This is the foot of a floor-standing industrial arm. It passes 3.1 kN·m of tilt and 2.5 kN·m of twist from the slewing reducer to the floor. Measured from the floor centre, x ahead and z up, four M16 floor bolts stand on a 300 mm square; the reducer, 200 mm across, seats at z 172 with eight M12 threads on a 150 mm circle, screwed from below; and a cable pipe (74 mm pilot, 100 mm flange, four M5 on an 87 mm circle) bolts up against z 150. The reducer's grease fills the room round the pipe, so an O-ring seals the pipe's flange, and the grease needs a plugged outlet through the side. A connector box sits on the rear face at x −170, with M6 screws at y ±94, z 48 and 128, and cables pass between them. An M16 stop bolt stands at x 150, z 163; the dog that strikes it sweeps radius 137 to 163 down to z 166. Lifting eyes and transport brackets need M12 threads. Expect splashes and knocks; 1,000 a year.

The stop and the lifting threads take shock, so I choose ductile iron over grey. At 1,000 a year a sand pattern pays. The shape is a hollow skirt, open below so that one core forms the hollow, with side walls of about 10 to 12 mm and at least 1.5° of draft outside. The front lug overhangs the skirt by some 40 mm, so a second core must form the space under it. Inside, the front and side walls close in by 1.1° toward the mouth below z 22. That can stay: the sand core is broken out of the casting, and its box must split anyway to free the part that forms the cable window.

The roof is milled on both faces to 22 mm between the reducer and its screw heads. Under 3.1 kN·m the worst M12 sees 4 × 3,100/(8 × 0.15) = 10.3 kN, far below its preload. Tilted over a corner, one floor bolt sees up to 3,100/0.424 = 7.3 kN, and the foot is 21 mm thick under its washer.

The neck is 248 mm across, which keeps it inside the dog's path. A lug in front carries the stop bolt and two of the eye threads. All four lifting eyes stand in the dog's path, so they must come out before the arm turns; I have a red tag wired to each eye that says so. The tail behind gives the box a flat seat, with a 160 × 94 mm window for the cables.

The part in CadQuery (millimetres):

```python
"""Base."""

import math
import cadquery as cq

DRAFT = 1.5


def slope(degrees):
    return math.tan(math.radians(degrees))


def pcd(diameter, count, first=0):
    """Places on a pitch circle."""
    turns = [math.radians(first + 360 * k / count) for k in range(count)]
    return [(diameter / 2 * math.cos(a), diameter / 2 * math.sin(a)) for a in turns]


def rect(x0, x1, y0, y1, radius):
    return [(x0, y0, radius), (x1, y0, radius), (x1, y1, radius), (x0, y1, radius)]


def both_sides(half):
    """An outline from its half above the x axis, listed from +x to -x."""
    return [*half, *((x, -y, r) for x, y, r in reversed(half) if y)]


def along_y(y=0, x=0, z=0, way=1):
    """A plane that faces along y."""
    return cq.Plane(origin=(x, y, z), xDir=(1, 0, 0), normal=(0, way, 0))


def along_z(z=0, x=0, y=0, way=1):
    return cq.Plane(origin=(x, y, z), xDir=(1, 0, 0), normal=(0, 0, way))


def outline(corners, z=0, plane="XY"):
    """A closed wire through rounded corners (x, y, radius)."""
    points = [cq.Vector(x, y) for x, y, _ in corners]
    path = cq.Workplane(plane).workplane(offset=z)
    for k, (_, _, radius) in enumerate(corners):
        at = points[k]
        back = (points[k - 1] - at).normalized()
        on = (points[(k + 1) % len(points)] - at).normalized()
        half = back.getAngle(on) / 2
        run = radius / math.tan(half)
        start, end = at + back * run, at + on * run
        middle = at + (back + on).normalized() * (radius / math.sin(half) - radius)
        path = path.lineTo(start.x, start.y) if k else path.moveTo(start.x, start.y)
        path = path.threePointArc((middle.x, middle.y), (end.x, end.y))
    return path.close()


def inset(corners, by):
    """The outline drawn in all round: a wall, or draft."""
    points, out = [cq.Vector(x, y) for x, y, _ in corners], []
    for k, (_, _, radius) in enumerate(corners):
        a = (points[k] - points[k - 1]).normalized()
        b = (points[(k + 1) % len(points)] - points[k]).normalized()
        at = points[k] + cq.Vector(-a.y - b.y, a.x + b.x) * (by / (1 + a.dot(b)))
        out.append((at.x, at.y, max(radius - by * math.copysign(1, a.cross(b).z), 0.5)))
    return out


def stack(*levels):
    """A loft through (height, outline) levels."""
    return cq.Workplane(obj=cq.Solid.makeLoft([outline(corners, z).val() for z, corners in levels], True))


def drafted(corners, z0, z1, edge):
    """The outline at z0, narrowing toward z1, where its edge is broken."""
    lean = slope(DRAFT) * (z1 - z0)
    return stack((z0, corners), (z1 - edge, inset(corners, lean - slope(DRAFT) * edge)), (z1, inset(corners, lean + edge)))


def holes(plane, spots, *steps, point=True):
    """The same drilled hole below each spot: (diameter, top, bottom) steps, ending in the drill's point."""
    corners = [(d / 2, z) for d, top, bottom in steps for z in (top, bottom)]
    tip = steps[-1][2] - point * steps[-1][0] / 2 * slope(20)
    hole = (
        cq.Workplane("XZ")
        .polyline([(0, steps[0][1]), *corners, (0, tip)])
        .close()
        .revolve(360, (0, 0), (0, 1))
        .val()
    )
    return cq.Workplane(plane).pushPoints(spots).eachpoint(lambda loc: hole.moved(loc), True)


PITCH = {5: 0.8, 6: 1, 12: 1.75, 16: 2}
CLEARANCE = {12: 13.5, 16: 18}


def tapped(plane, spots, size, reach):
    """Blind threads for screws that reach this far below the plane."""
    thread = reach + 2 * PITCH[size]
    return holes(plane, spots, (size, 0, -thread), (size - PITCH[size], -thread, -thread - 2.5 * PITCH[size]))


def port(plane, depth):
    """A grease or oil way, tapped for its plug."""
    return holes(plane, [(0, 0)], (PORT, 1, -PORT_THREAD), (PORT - PORT_PITCH, -PORT_THREAD, -depth))


MARK_WIDE, MARK_DEEP = 2, 1.5
PORT = 8
PORT_PITCH = 1
PORT_THREAD = 11
FACE_CORD = 1.5

# the J1 reducer's carrier joint
CARRIER, OUTPUT_AT, CARRIER_HEAD = 200, 172, 150
CARRIER_SPOTS = pcd(150, 8, 22.5)

FOOTPRINT, FOOT_PITCH, FOOT_HIGH = 343, 300, 22
BASE_SHOULDER, BASE_TOP, BASE_NECK, BASE_REAR, BASE_WALL, BASE_CEILING = 160, 176, 248, -173, 10, 147
BASE_LOW = both_sides([(194, 0, 270), (122, 152, 12), (-116, 152, 30), (-150, 90, 30)])
BASE_HIGH = both_sides([(152, 0, 140), (64, 128, 12), (-62, 128, 30), (-132, 60, 30)])
BASE_TAIL = rect(BASE_REAR, -20, -119, 119, 8)
STOP_LUG, LUG_LOW = both_sides([(173, 44, 8), (128, 74, 8), (100, 74, 4)]), 127
CORNER = FOOTPRINT / 2
FOOT_PLATE = both_sides([
    (166, 106, 10), (CORNER, 124, 10), (CORNER, CORNER, 22), (118, CORNER, 10),
    (102, 163, 10), (-102, 163, 10), (-118, CORNER, 10), (-CORNER, CORNER, 22),
])
FOOT_SPOTS = pcd(FOOT_PITCH * math.sqrt(2), 4, 45)  # for M16, in 18 mm holes
FOOT_SPOTFACE, BOX_MIDDLE, CEILING_PAD = 32, 110, 178
PIPE_PILOT = 74
PIPE_SPOTS = pcd(87, 4, 45)
OUTLET_Y, OUTLET_Z, J1_OUTLET_FROM = BASE_NECK / 2 - 0.6, 165.5, 44  # the grease outlet, and the radius at which it leaves the reducer's bore
BOX_FRAME = cq.Plane(
    origin=(BASE_REAR + BOX_MIDDLE * slope(DRAFT), 0, BOX_MIDDLE), xDir=(0, 1, 0), normal=(-1, 0, slope(DRAFT))
)  # the connector box: z toward the rear, y down
BOX_SHEET = 2.5
BOX_WINDOW = rect(-80, 80, -22, 72, 12)
BOX_SPOTS = [(x, y) for x in (-94, 94) for y in (-18, 62)]
LUG_TOP, TAIL_TOP, STOP_RADIUS = BASE_SHOULDER + 3, BASE_SHOULDER - 4, 150
# threads for the lifting eyes, which stand in the stop dog's path: tagged, and taken out before the arm turns
FRONT_EYES, REAR_EYES = [(140, -44), (140, 44)], [(-135, -92), (-135, 92)]
TAIL_WALL, PAD_X, PAD_FACE, PAD_TOP, PAD_WALL = 13, 100, 159, 41, 26
BASE_PORT = cq.Plane(origin=(35, -131, 144), xDir=(1, 0, 0), normal=(0, -1, slope(9.5)))  # a spare port
BASE_PORT_DEPTH = 14


def base_skin():
    foot = drafted(FOOT_PLATE, 0, FOOT_HIGH, edge=2)
    wall = stack(
        (FOOT_HIGH - 3, BASE_LOW),
        (BASE_SHOULDER - 4, inset(BASE_HIGH, -1)),
        (BASE_SHOULDER, inset(BASE_HIGH, 3)),
    )

    def in_seam(edge):
        """Whether the edge lies where the wall meets the foot."""
        middle = cq.Vertex.makeVertex(*edge.positionAt(0.5).toTuple())
        return all(middle.distance(body.val()) < 1e-3 for body in (foot, wall))

    skin = (
        foot.union(wall)
        .edges()
        .filter(in_seam)
        .fillet(4)
        .union(drafted(BASE_TAIL, 0, TAIL_TOP, edge=6))
        .union(drafted(STOP_LUG, LUG_LOW, LUG_TOP, edge=3))
        .union(
            cq.Workplane("XY", origin=(0, 0, BASE_SHOULDER - 10))
            .circle(BASE_NECK / 2)
            .extrude(BASE_TOP - BASE_SHOULDER + 10, taper=DRAFT)
        )
    )
    for x in (-PAD_X, PAD_X):  # pads for the transport brackets
        for y in (11 - PAD_FACE, PAD_FACE - 11):
            skin = skin.union(drafted(rect(x - 16, x + 16, y - 11, y + 11, 6), FOOT_HIGH - 4, PAD_TOP, edge=2))
    return skin


def base_core():
    return (
        stack(
            (-30, inset(BASE_LOW, BASE_WALL + 3)),
            (FOOT_HIGH, inset(BASE_LOW, BASE_WALL + 2)),
            (BASE_CEILING - 8, inset(BASE_HIGH, BASE_WALL - 4)),
            (BASE_CEILING, inset(BASE_HIGH, BASE_WALL + 4)),
        )
        .union(drafted(rect(BASE_REAR + 19, -60, -105, 105, 14), -29, TAIL_TOP - TAIL_WALL, edge=6))
        .union(outline(BOX_WINDOW, -40, BOX_FRAME).extrude(50))
        .union(
            cq.Workplane("XY", origin=(0, 0, BASE_CEILING - 5))
            .circle(PIPE_PILOT / 2 - 3)
            .extrude(BASE_TOP - BASE_CEILING + 30, taper=DRAFT)
        )
    )


def make_base():
    part = base_skin().cut(base_core())

    # the reducer's seat, with a lead-in, and the pilot of the pipe below it
    seat, pilot = CARRIER / 2, PIPE_PILOT / 2
    part = part.cut(
        cq.Workplane("XZ")
        .polyline([
            (0, BASE_TOP), (seat + 0.5, BASE_TOP), (seat, BASE_TOP - 0.5), (seat, OUTPUT_AT),
            (pilot, OUTPUT_AT), (pilot, BASE_CEILING), (0, BASE_CEILING),
        ])
        .close()
        .revolve(360, (0, 0), (0, 1))
    )
    part = part.cut(
        cq.Workplane("XY", origin=(0, 0, BASE_CEILING - 1))
        .circle(CEILING_PAD / 2)
        .extrude(CARRIER_HEAD - BASE_CEILING + 1)
    )
    # the counterbore in which a flange squeezes the O-ring round its pilot by a fifth
    part = part.cut(
        cq.Workplane("XY", origin=(0, 0, CARRIER_HEAD)).circle(pilot + 2).extrude(0.8 * FACE_CORD)
    )

    part = part.cut(port(along_y(OUTLET_Y, z=OUTLET_Z), OUTLET_Y - J1_OUTLET_FROM))
    part = part.cut(
        holes(along_z(OUTPUT_AT), [(0, J1_OUTLET_FROM)], (PORT - PORT_PITCH, 0, OUTLET_Z - OUTPUT_AT - 2))
    )

    ceiling = along_z(CARRIER_HEAD, way=-1)
    part = part.cut(holes(ceiling, CARRIER_SPOTS, (CLEARANCE[12], 0, CARRIER_HEAD - OUTPUT_AT), point=False))
    part = part.cut(tapped(ceiling, PIPE_SPOTS, 5, 20 - 8))
    part = part.cut(tapped(BOX_FRAME, BOX_SPOTS, 6, 14 - BOX_SHEET))
    part = part.cut(tapped(along_z(LUG_TOP), [(STOP_RADIUS, 0)], 16, 20))  # its screw's head is the hard stop of J1
    part = part.cut(tapped(along_z(LUG_TOP), FRONT_EYES, 12, 20))
    part = part.cut(holes(along_z(TAIL_TOP), REAR_EYES, (12, 0, -TAIL_WALL - 2), point=False))
    for way in (-1, 1):
        side = along_y(way * PAD_FACE, z=29, way=way)
        part = part.cut(holes(side, [(-PAD_X, 0), (PAD_X, 0)], (12, 0, -PAD_WALL), point=False))
    part = part.cut(port(BASE_PORT, BASE_PORT_DEPTH))

    # a witness notch in the top face
    part = part.cut(
        cq.Workplane("XY", origin=(0, 0, BASE_TOP))
        .center(0, 2.5 - BASE_NECK / 2)
        .slot2D(5 + MARK_WIDE, MARK_WIDE, 90)
        .extrude(-MARK_DEEP)
    )
    return part.cut(
        holes(along_z(FOOT_HIGH - 1), FOOT_SPOTS, (FOOT_SPOTFACE, 2, 0), (CLEARANCE[16], 0, -FOOT_HIGH), point=False)
    )


result = make_base()
```
